A closed water chamber is emptied and filled by air, and this pipe carries its vent valve above the roof. Take the top of the 5 mm steel roof as zero. The roof has a 54 mm hole. The valve weighs 4.2 kg, has a 60 mm weld end below, and its side outlet has a 48 mm bore centred 68 mm above that end. Water in the neighbouring tank can stand as high as 150 mm and must never run out of the outlet. About 2.3 m³ of air leaves in 90 s, at under 0.1 bar. Surroundings are wet. Twelve are needed a year.

Height decides this part. The outlet's lower edge lies 68 - 24 = 44 mm above the valve's weld end, so the pipe must be longer than 150 - 44 = 106 mm. At 115 mm the edge stands at 159 mm, 9 mm over the highest water.

A 60 x 3 mm steel tube matches the valve's weld end outside and the roof's hole inside, so it butts on the roof with no step in the bore. Air leaves at 0.0256 m³/s through 2,290 mm², about 11 m/s, which is slow enough for a short vent.

Pressure is negligible for a 3 mm wall; that thickness is there for welding and for carrying the valve. The tube is sawn square at both ends, welded and coated with epoxy along with the chamber.

The model, in build123d:

```python
"""Air riser. Here z = 0 is the underside of the chamber; the top of its roof lies at z = 705."""

from build123d import *

CHAMBER = (2880, 1380, 700)
CHAMBER_T = 5
AIR_PIPE = (60, 3)
RISER_TOP = 820
CUT = Mode.SUBTRACT


def ends(span):
    return (min(span), max(span)) if isinstance(span, tuple) else (-span / 2, span / 2)


def pad(axis, span, sketch, mode=Mode.ADD):
    low, high = ends(span)
    plane = {"X": Plane.YZ.offset(low), "Y": Plane.XZ.offset(-high), "Z": Plane.XY.offset(low)}[axis]
    extrude(plane * sketch, amount=high - low, dir=plane.z_dir, mode=mode)


def boss(axis, span, d, at=((0, 0),), mode=Mode.ADD):
    with BuildSketch() as sketch:
        with Locations(*at):
            Circle(d / 2)
    pad(axis, span, sketch.sketch, mode)


def holes(axis, span, d, at=((0, 0),)):
    boss(axis, span, d, at, CUT)


AIR_BORE = AIR_PIPE[0] - 2 * AIR_PIPE[1]

with BuildPart() as p:  # vents above the water
    boss("Z", (CHAMBER[2] + CHAMBER_T, RISER_TOP), AIR_PIPE[0])
    holes("Z", (CHAMBER[2], RISER_TOP), AIR_BORE)

result = p.part
```
